Fingers must be kept away from a lead screw that turns in an open rail under a recliner: no 12.5 mm probe may get in. All heights and widths are from the screw's axis. The rail's mouth is 21.6 mm wide between two lips, whose tops lie at 8.8 mm. A carriage bears on each lip from 13.2 to 17.2 mm out, and those tracks must stay free. Its nut, 18.6 mm across, passes below, joined to the carriage by a 4.1 mm web that rises at 40° from vertical towards one side. End pieces stand 312 mm apart and can hold the part's ends; the drive puts no load on it. There is grease about, and 200,000 are needed a year.

The web travels the full length, so one side of the mouth has to stay open while the rest is closed. A constant section does that, extruded in PVC and sawn.

The top is 1.3 mm thick and spans 19 mm, from 7 mm on the web's side to 12 mm on the other. Its underside is at 12.4 mm, which is 3.1 mm above the nut. The edge at 7 mm clears the web by about 0.8 mm and leaves a slot 5.5 mm wide, well under the probe's 12.5 mm.

On the far side a leg comes down to the lip and closes that gap. Its foot is 2.3 mm wide and ends 12 mm out, 1.2 mm short of the carriage's track. The length is 311.5 mm, so the end pieces trap it without squeezing it.

The model, in CadQuery:

```python
"""Rail cover, along z from one end. x is the height above the screw's axis, and y the width from it, positive on the web's side."""

import cadquery as cq

RAIL_L = 312
RAIL_EDGE = 8.8
COVER_TOP, COVER_T = 13.7, 1.3
COVER_NEAR, COVER_FAR, COVER_FOOT = 7, -12, 2.3  # it leaves both lips free to carry the carriage; its far leg closes the gap on the side away from the web

COVER_L = RAIL_L - 0.5

under, foot = COVER_TOP - COVER_T, RAIL_EDGE + 0.05

# corners of the section (x, y, radius)
corners = [
    (COVER_TOP, COVER_NEAR, 0.6),
    (under, COVER_NEAR, 0.6),
    (under, COVER_FAR + COVER_T, 0.4),
    (foot + COVER_T, COVER_FAR + COVER_T, 0.4),
    (foot + COVER_T, COVER_FAR + COVER_FOOT, 0.5),
    (foot, COVER_FAR + COVER_FOOT, 0.5),
    (foot, COVER_FAR, 0.8),
    (COVER_TOP, COVER_FAR, 1.5),
]

cover = cq.Workplane("XY").polyline([(x, y) for x, y, _ in corners]).close().extrude(COVER_L)
for x, y, radius in corners:
    cover = cover.edges("|Z").edges(cq.selectors.NearestToPointSelector((x, y, COVER_L / 2))).fillet(radius)

result = cover
```
